Design the front half of the robot's deck lid, 100 a year. Measure forward from the robot's middle, and down from your part's upper face.

A fixed Ø149 column for the arm rises through it, 192 mm forward on the centre line. The deck below is an open box, 550 mm wide, with its front at 367 mm and its rim 51 mm down. Inside each side stands a rail, outer faces 546 mm apart, with M5 threads at 55 and 265 mm forward, 37 mm down. The rear lid begins 2 mm behind the middle. Two hinges join the lids, centred 205 mm either side; on your half each has two Ø4.1 holes, 15 mm forward and 30 mm apart.

A 2 mm aluminium sheet covers the top. Goods put 515 N on this half, spread out.

A shallow pan of 2 mm S235, laser-cut and folded down on four sides, is stiff without a frame. The corners stay open, with small reliefs, so nothing needs welding. It is powder-coated.

The walls are 48.5 mm deep. They cover the rails' threads and end 2.5 mm above the deck's rim, so the lid hangs on its four side screws. The load's middle lies 188 mm forward, nearer the front pair, so each front screw takes 515 × (188 − 55) / 210 / 2 = 163 N, about 16 MPa of bearing pressure in the sheet. Each rear one takes 94 N.

Inside, the pan is 547 mm wide, 0.5 mm clear of each rail. The front wall clears the deck's front by 6 mm. The Ø151 opening clears the arm's column by 1 mm, so no load passes between them.

Twenty holes on a 100 mm grid rivet the top sheet on. The four nearest the column are left out.

The part in build123d (millimetres):

```python
"""Front lid."""

from typing import NamedTuple
from build123d import *

LEAD_IN = 0.5  # chamfer on seats, spigots and bores
PITCH = {2: 0.4, 2.5: 0.45, 3: 0.5, 4: 0.7, 5: 0.8, 6: 1, 8: 1.25}
CLEAR = {2: 2.4, 2.5: 2.9, 3: 3.4, 4: 4.5, 5: 5.5, 6: 6.6, 8: 9}
RIVET_HOLE = 4.1
HANDLE_SPAN = 96
SHEET, DECK_HALF = 2, 275
LID_END = 375
LID_GAP = 2
LID_LOW = 452.5
LID_TOP = 503
LID_SCREW_X, LID_SCREW_Z = (55, 265), 464
LID_PLAY = 0.5
LID_HALF = DECK_HALF + LID_PLAY
LID_HANDLE_Z, STAY_ENDS, STAY_Y = 478, ((-60, 415), (-290, 486)), 262  # on the rear lid; the stay's x and z at the deck and at the lid
STAY_NOTCH = (8, 36)
RIVET_X, RIVET_Y = (45, 145, 245, 345), (-250, -150, -50, 50, 150, 250)
HINGE_Y = 205
HINGE_HOLES = 15
DOWEL_FLOAT = 1  # a dowel that only clocks stands in a slot, with that much room either way toward the dowel or pilot that locates
ARM_X = 192
FOOT_R = 74.5


class Holes(NamedTuple):
    """Like holes. The z axis of each place points out of the mouth. kind: clear, reamed, slot (for a dowel, along x), tapped (through) or blind (tapped)."""

    places: list
    d: float
    depth: float
    kind: str = "clear"
    sink: float = 0
    counterbore: tuple = ()
    nut: float = 0
    fine: float = 0

    @property
    def pitch(self):
        return self.fine or PITCH[self.d]


UPWARD = (Align.CENTER, Align.CENTER, Align.MIN)


def spots(points, z, turn=Location()):
    return [Pos(x, y, z) * turn for x, y in points]


def frame(origin, z, x):
    return Plane(origin, x_dir=x, z_dir=z).location


def profile(*points, broken=LEAD_IN):
    """Half the section of a round piece, as (radius, z), with its outer edges chamfered."""
    turn = lambda a, b, c: (b[0] - a[0]) * (c[1] - b[1]) - (b[1] - a[1]) * (c[0] - b[0])
    if sum(turn(points[0], a, b) for a, b in zip(points[1:], points[2:])) < 0:
        points = points[::-1]
    outline = []
    for before, corner, after in zip(points[-1:] + points[:-1], points, points[1:] + points[:1]):
        legs = [Vector(before) - Vector(corner), Vector(after) - Vector(corner)]
        square = abs(legs[0].dot(legs[1])) < 1e-6 and turn(before, corner, after) > 0
        if broken and square and corner[0] > 0 and min(leg.length for leg in legs) > 2.2 * broken:
            outline += [tuple(Vector(corner) + leg.normalized() * broken)[:2] for leg in legs]
        else:
            outline.append(corner)
    with BuildSketch(Plane.XZ) as section:
        Polygon(*outline)
    return section.sketch


def folded(plane, t, *points):
    """The section of bent sheet, inner radius t. The points follow one face; the metal lies to their left."""
    line = [Vector(p) for p in points]
    ways = [(b - a).normalized() for a, b in zip(line, line[1:])]
    left = [Vector(-w.Y, w.X) for w in ways]
    other = [p + (a + b) * (t / (1 + a.dot(b))) for p, a, b in zip(line, left[:1] + left, left + left[-1:])]
    with BuildSketch(plane) as section:
        Polygon(*line, *other[::-1])
        for k, (a, b) in enumerate(zip(ways, ways[1:]), 1):
            for point, radius in zip((line[k], other[k]), (2 * t, t) if a.cross(b).Z > 0 else (t, 2 * t)):
                fillet(section.vertices().sort_by_distance(point)[0], radius)
    return section.sketch


def dowel_slot(h):
    with BuildPart() as slot:
        with BuildSketch():
            SlotCenterToCenter(2 * DOWEL_FLOAT, h.d)
        extrude(amount=-h.depth)
    return slot.part.solid()


def drill(*patterns):
    """Cuts these holes into the part that is being built."""
    for h in patterns:
        r = h.d / 2
        mouth = [(h.sink / 2 + 0.3, 0.3), (r, r - h.sink / 2)] if h.sink else [(r, 0)]
        if h.counterbore:
            mouth = [(h.counterbore[0] / 2, 0), (h.counterbore[0] / 2, -h.counterbore[1]), (r, -h.counterbore[1])]
        bottom = [(r, -h.depth), (0, -h.depth)]
        if h.kind == "blind":
            core, drilled = r - h.pitch / 2, h.depth + 2 * h.pitch
            bottom = [(r, -h.depth), (core, -h.depth), (core, -drilled), (0, -drilled - 0.6 * core)]
        cutter = dowel_slot(h) if h.kind == "slot" else Solid.revolve(profile((0, mouth[0][1]), *mouth, *bottom, broken=0).face(), 360, Axis.Z)
        add([place * cutter for place in h.places], mode=Mode.SUBTRACT)


HANDLE_FEET = [(-HANDLE_SPAN / 2, 0), (HANDLE_SPAN / 2, 0)]


def handle_holes(place):
    return Holes([place * Pos(foot) for foot in HANDLE_FEET], CLEAR[4], SHEET)


def pan(rear, front, half, depth):
    """Sheet folded up on four sides, with reliefs under its closed corners."""
    back = 2 * SHEET + 1
    with BuildPart() as box:
        extrude(folded(Plane.YZ.offset(rear + back), SHEET, (-half, depth), (-half, 0), (half, 0), (half, depth)), front - rear - 2 * back, dir=(1, 0, 0))
        extrude(folded(Plane.XZ, SHEET, (rear, depth), (rear, 0), (front, 0), (front, depth)), half - back, both=True)
        with Locations(*[((rear + front) / 2, side * (half - SHEET / 2), back) for side in (-1, 1)]):
            Box(front - rear, SHEET, depth - back, align=UPWARD)
        with Locations((rear + SHEET / 2, 0, back), (front - SHEET / 2, 0, back)):
            Box(SHEET, 2 * (half - SHEET - 0.7), depth - back, align=UPWARD)
    return box.part


def on_side(side, x, z, half=DECK_HALF):
    """A place on the outside of the deck or lid, with y up."""
    return frame((x, side * half, z), (0, side, 0), (-side, 0, 0))


HALF_TURNS = [Location(), Rot(0, 0, 180)]
STAY_SCREWS = [on_side(1, *end, half) for end, half in zip(STAY_ENDS, (DECK_HALF, LID_HALF))]
LID_HANDLE = frame((-LID_END, 0, LID_HANDLE_Z), (-1, 0, 0), (0, 1, 0))


def lid_rivets(arm):
    grid = [(x, y) for x in RIVET_X for y in RIVET_Y if not arm or (Vector(x, y) - Vector(ARM_X, 0)).length > FOOT_R + 10]
    return grid, [(HINGE_HOLES, side * HINGE_Y + y) for side in (-1, 1) for y in (-HINGE_HOLES, HINGE_HOLES)]


def lid_holes(arm, z):
    grid, hinges = lid_rivets(arm)
    return [Holes(spots(grid + hinges, z), RIVET_HOLE, SHEET)] + [Holes(spots([(ARM_X, 0)], z), 2 * FOOT_R + 2, SHEET)] * arm


arm = True

top = LID_TOP - SHEET
with BuildPart() as piece:
    add(pan(LID_GAP, LID_END, LID_HALF, top - LID_LOW), rotation=(180, 0, 0))
    drill(*lid_holes(arm, 0), Holes([on_side(side, x, LID_SCREW_Z - top, LID_HALF) for side in (-1, 1) for x in LID_SCREW_X], CLEAR[5], SHEET))
    if not arm:
        to_lid = HALF_TURNS[1] * Pos(0, 0, -top)
        with Locations(to_lid * Pos(-LID_GAP - SHEET / 2, LID_HALF - SHEET - 0.5, LID_LOW)):
            Box(SHEET, LID_HALF - SHEET - 0.5 - STAY_Y + STAY_NOTCH[0], STAY_NOTCH[1], align=(Align.CENTER, Align.MAX, Align.MIN), mode=Mode.SUBTRACT)
        drill(handle_holes(to_lid * LID_HANDLE), Holes([to_lid * STAY_SCREWS[1]], CLEAR[5], SHEET))

result = piece.part
```
